Needed: a guard for the left caster of a robotic mower. It turns with the wheel, and must meet low obstacles before the wheel does, so that they push the sprung bumper above.

Datum: the ground under the swivel axis; x away from the mower's middle, y toward the trailing wheel, z up.
- Wheel: 80 mm across and 42 mm wide, with its axle at y = 27, z = 40, centred on x = 0.
- A steel fork leg stands on the inner side, from y = 2 to 52, its outer face at x = -37. It has two 4.5 mm holes at y = 10 and 44, z = 40.
- Between them an M8 nut, 13 mm across flats, stands 6.8 mm proud.
- Obstacles 50 mm high or more must touch the guard first.
- Stay 20 mm off the ground, and within 80 mm of the swivel axis. Keep below z = 100, and below z = 90 beyond 50 mm from that axis.
- Load: 60 N rearward, anywhere along the front.
- Stones, wet grass, sun; 3,000 a year.

The guard is held on one side only and gets hit on the other, so toughness counts for more than stiffness. I mould it in unfilled PA6, which bends before it breaks.

A U-shaped bar runs round the front of the wheel at a height of 36 to 49 mm. Its front face lies 53 mm ahead of the swivel axis, and the wheel's tread only 13 mm. The bar is 10 to 12 mm wide and grooved from below, which leaves even walls.

The worst hit is at the far corner: 60 N × 86 mm = 5.2 N m in the inner arm. For a section of 10 × 13 mm with a 4 × 10 mm groove that gives about 25 MPa.

The plate that joins this arm to the fork leg takes the same moment where it is about 13.5 mm high. At 4.4 mm thick it would see about 120 MPa, and moist PA6 yields at about 45 MPa. So it is 9.3 mm thick from the bar back to y = 16, which gives about 27 MPa. The front screw, 8 mm behind the leg's edge, takes the moment with a pull of about 650 N, so 4.4 mm is enough behind it. The thick part may form a void as it cools, but even a 3 mm gap through its middle would cost only 3% of its strength.

The front screw is an M4 × 20, whose tip stays 5 mm from the wheel. The rear one is an M4 × 14: a 20 there would all but touch the wheel.

On the inner side this plate lies flat on the fork leg, with two screw holes 34 mm apart and a 17 mm hole round the axle's nut. On the outer side a plate covers the wheel's middle, and an upright with two ribs rises to 99 mm. Both plates have draft up and down from the parting at 42 mm.

The part in build123d (millimetres):

```python
"""Hoop left."""

import functools
import math
from build123d import *

SIDES = (1, -1)
WALL = 3
DRAFT = 0.6  # degrees, on the side plates, the ribs and the hole round the nut
TRAIL = 27
CASTER_R = 40
FORK_LEG = -37
HOOP = [(-46, 0, 0), (-46, -53, 12), (45, -53, 12), (45, 0, 0), (35, 0, 0), (35, -41, 4), (-36, -41, 4), (-36, 0, 0)]
HOOP_Z, HOOP_MID, HOOP_TOP, HOOP_T, HOOP_PITCH = 36, 42, 49, 4.4, 34
HOOP_ROOT = (-46.3, 16)  # the plate on the fork leg is thick out to this x, from the bar back to this y, to carry the bar's moment
HOOP_CHEEK = [(-34, 37, 0), (-8, 36.5, 40), (27, 23, 30), (56, 42, 10), (54, 64, 5), (44, 64, 3), (42, 50, 10), (15, 50, 12), (14, 99, 3), (-13, 99, 3), (-14, 48, 12), (-34, 47, 0)]
HOOP_EYE = [(-8, 37, 0), (8, 33, 10), (27, 26, 16), (52, 34, 6), (52, 47, 6), (27, 55, 16), (6, 49, 10), (-8, 47, 0)]


def tan(angle):
    return math.tan(math.radians(angle))


def oblong(x, y, width, length, radius):
    return [(x + a * width / 2, y + b * length / 2, radius) for a, b in ((-1, -1), (1, -1), (1, 1), (-1, 1))]


def turns(corners):
    """Each corner of an outline with its radius, and the directions into and out of it."""
    points = [Vector(x, y) for x, y, _ in corners]
    return [(p, c[2], (p - points[k - 1]).normalized(), (points[(k + 1) % len(points)] - p).normalized()) for k, (p, c) in enumerate(zip(points, corners))]


def inset(corners, by):
    """The outline (anticlockwise) moved inward."""
    moved = []
    for point, radius, into, out in turns(corners):
        point += Vector(-into.Y - out.Y, into.X + out.X) * (by / (1 + into.dot(out)))
        moved.append((point.X, point.Y, radius and max(radius - math.copysign(1, into.cross(out).Z) * by, 0.4)))
    return moved


def edges_of(corners, z=0):
    """The straights and arcs of an outline, each as its points and an arc's centre."""
    bends, up = [], Vector(0, 0, z)
    for point, radius, into, out in turns(corners):
        half = math.acos(min(into.dot(out), 1)) / 2
        reach, inward = radius * math.tan(half), (out - into).normalized()
        centre = point + up + inward * (radius / math.cos(half))
        bends.append(([point + up - into * reach, centre - inward * radius, point + up + out * reach], centre if radius else None))
    runs = [([a[0][2], b[0][0]], None) for a, b in zip(bends, bends[1:] + bends[:1])]
    return [edge for bend, run in zip(bends, runs) for edge in ([bend, run] if bend[1] is not None else [run])]


def curve(points):
    return Edge.make_line(*points) if len(points) == 2 else Edge.make_three_point_arc(*points)


def outline(corners, z=0):
    return Face(Wire([curve(points) for points, _ in edges_of(corners, z)]))


def lofted(*levels):
    """A solid through outlines at several heights: (corners, z), ..."""
    faces, rings = [outline(*levels[0]), outline(*levels[-1])], [edges_of(*level) for level in levels]
    for low, high in zip(rings, rings[1:]):
        for (a, centre), (b, above) in zip(low, high):
            if centre is None and (a[1] - a[0]).normalized().cross((b[1] - b[0]).normalized()).length < 1e-9:
                faces.append(Face(Wire.make_polygon([a[0], a[1], b[1], b[0]])))
            elif centre is not None and math.hypot(centre.X - above.X, centre.Y - above.Y) < 1e-8:
                sweep = (a[0] - centre).cross(a[1] - centre)
                faces.append(Face.revolve(Edge.make_line(a[0], b[0]), (a[0] - centre).get_angle(a[2] - centre), Axis(centre, sweep)))
            else:
                faces.append(Face.make_surface_from_curves(curve(a), curve(b)))
    return Solid(Shell(faces)).fix()


def drafted(corners, *steps):
    """An outline extruded with draft and chamfers: (z, inset), ..."""
    return lofted(*[(inset(corners, by), z) for z, by in steps])


def tapered(corners, root, tip, draft=DRAFT):
    return drafted(corners, (root, 0), (tip, abs(tip - root) * tan(draft)))


def rib(a, b, root, tip, thickness=2):
    along = Vector(*b) - Vector(*a)
    place = Pos((Vector(*a) + Vector(*b)) / 2) * Rot(0, 0, math.degrees(math.atan2(along.Y, along.X)))
    return tapered(oblong(0, 0, along.length, thickness, 0), root, tip).moved(place)


def turned(profile, x=0, y=0):
    """A profile (radius, z) revolved about an upright axis; a third figure rounds that corner."""
    section = Face(Wire.make_polygon([(r, 0, z) for r, z, *_ in profile]))
    for r, z, radius in (corner for corner in profile if len(corner) == 3):
        section = section.fillet_2d(radius, section.vertices().sort_by_distance((r, 0, z))[:1])
    return Solid.revolve(section, 360, Axis.Z).moved(Pos(x, y))


def pegs(spots, root, tip, diameter, draft=DRAFT):
    """Round bosses or core pins; the diameter is that at the tip."""
    return [turned([(0, root), (diameter / 2 + abs(tip - root) * tan(draft), root), (diameter / 2, tip), (0, tip)], *spot) for spot in spots]


def bores(spots, start, end, diameter):
    return pegs(spots, start, end, diameter, draft=0)


def placed(place, solids):
    return [solid.moved(place) for solid in solids]


ALONG_X = Location(Plane.YZ)  # an outline (y, z), extruded along x


def hoop_plate(corners, plan):
    """A side plate of the hoop, from its side view and its plan, drafted both ways from the parting."""
    top = max(z for _, z, _ in corners) + 1
    wedge = drafted(plan, (20, (HOOP_MID - 20) * tan(DRAFT)), (HOOP_MID, 0), (top, (top - HOOP_MID) * tan(DRAFT)))
    return drafted(corners, (-60, 0), (60, 0)).moved(ALONG_X) & wedge


@functools.cache
def make_hoop_left():
    cheek_x, eye_x, (root_x, root_y) = HOOP[2][0] - HOOP_T / 2 + 0.3, FORK_LEG - HOOP_T, HOOP_ROOT
    eye = [(root_x, -80, 0), (FORK_LEG, -80, 0), (FORK_LEG, 80, 0), (eye_x, 80, 0), (eye_x, root_y, 1.5), (root_x, root_y, 1)]
    channel = [(-43, -2.4, 1), (-43, -50, 9), (42, -50, 9), (42, -36, 1), (38, -36, 1), (38, -44, 6), (-39, -44, 6), (-39, -2.4, 1)]
    with BuildPart() as hoop:
        add(drafted(HOOP, (HOOP_Z, 0.3), (HOOP_MID, 0), (HOOP_TOP, 0.3)))
        fillet([edge for edge in hoop.faces().sort_by(Axis.Z)[-1].edges() if edge.center().Y < -1], 4)
        add([hoop_plate(HOOP_CHEEK, oblong(cheek_x, 0, HOOP_T, 160, 0)), hoop_plate(HOOP_EYE, eye)])
        add([rib((cheek_x - 7, y), (cheek_x, y), HOOP_MID, 96, 2.8) for y in (-10, 11)])
        add([tapered(channel, HOOP_Z - 4, HOOP_TOP - WALL, 1), tapered(oblong(39.5, -18, 4, 31.2, 1), HOOP_Z - 4, HOOP_TOP - WALL, 1)], mode=Mode.SUBTRACT)
        add(hoop_holes(), mode=Mode.SUBTRACT)
    return hoop.part


def hoop_holes(reach=2.0):
    start, end = HOOP_ROOT[0] - reach, FORK_LEG + 0.5
    return placed(ALONG_X, pegs([(TRAIL, CASTER_R)], start, end, 17) + bores([(TRAIL + side * HOOP_PITCH / 2, CASTER_R) for side in SIDES], start, end, 4.5))


result = make_hoop_left()
```
